Needed: an end piece that holds a ball bearing in a tubular guide roller. The roller carries the upper run of a robot's track and turns on a fixed axle. The datum is the tube's end face, positive outward.

- Tube: aluminium, 38.1 mm outside, 34.9 mm inside.
- Bearing: R8, 28.575 mm outside and 7.94 mm wide. Its outer face lies at +2 mm.
- A 15.9 mm sleeve runs inward from the bearing's inner ring, which is 17.5 mm across. Neither may touch the cap.
- The track passes over the tube; nothing may stand above the tube's surface.
- Radial load: 750 N an end, at the track drive's peak pull.
- The piece must not work loose in wet, gritty use.
- Yearly need: 1,200.

A thin tube can't hold a bearing by itself: bored to 28.56 mm it would need far more wall than 1.6 mm. The cap is therefore a cup, turned from 6061 bar and bonded in.

Its spigot is 34.7 mm across and 12 mm long, which leaves 0.1 mm all round for adhesive. Under 750 N the joint sees 750 / (34.7 × 12) = 1.8 MPa on average. The bearing's middle lies 4 mm outboard of the spigot's, which raises this to 1.8 × (1 + 6 × 4 / 12) = 5.4 MPa at the tube's mouth. A structural epoxy on abraded, degreased aluminium bears over 15 MPa. A 2 mm flange stops against the tube's end and sets the bearing's position. At 37.6 mm it stays below the tube's surface.

The seat is 28.56 mm, a light press, and 7.94 mm deep, so the bearing ends flush with the flange. Around it 3 mm of wall remains. Behind it the bore narrows to 24 mm: a shoulder for the outer ring, with 4 mm of air round the sleeve. Seat and spigot are cut to run true with each other. The gap for adhesive still lets the cap sit up to 0.1 mm off the tube's axis, so the roller's surface may run out by 0.2 mm, which the track takes up.

The part in CadQuery (millimetres):

```python
"""Guide cap. A bearing cup, bonded into the end of the guide tube at z = 0."""

import cadquery as cq

LEAD_IN = 0.5
BEARINGS = {"6903": (17, 30, 7, 21.2), "6001": (12, 28, 8, 17.1), "6801": (12, 21, 5, 14.9),  # bore, outside, width, inner ring
            "6004": (20, 42, 12, 27), "6804": (20, 32, 7, 23.8), "30/8": (8, 22, 11, 12.5), "R8": (12.7, 28.575, 7.94, 17.5),
            "3001": (12, 28, 12, 17.1)}
GUIDE_D = 38.1
GUIDE_WALL = 1.6
GUIDE_SEAT_D = 28.56

plug_r = (GUIDE_D - 2 * GUIDE_WALL - 0.2) / 2
rim_r = (GUIDE_D - 0.5) / 2
bore_r = 24 / 2
seat_r = GUIDE_SEAT_D / 2
seat_z = 2 - BEARINGS["R8"][2]

result = (
    cq.Workplane("XZ")
    .polyline([
        # outside, from the bottom up
        (plug_r - LEAD_IN, -12),
        (plug_r, -12 + LEAD_IN),
        (plug_r, 0),
        (rim_r, 0),
        (rim_r, 2 - LEAD_IN),
        (rim_r - LEAD_IN, 2),
        # bearing seat and bore, from the top down
        (seat_r + LEAD_IN, 2),
        (seat_r, 2 - LEAD_IN),
        (seat_r, seat_z),
        (bore_r, seat_z),
        (bore_r, -12 + LEAD_IN),
        (bore_r + LEAD_IN, -12),
    ])
    .close()
    .revolve(360, (0, 0), (0, 1))
)
```
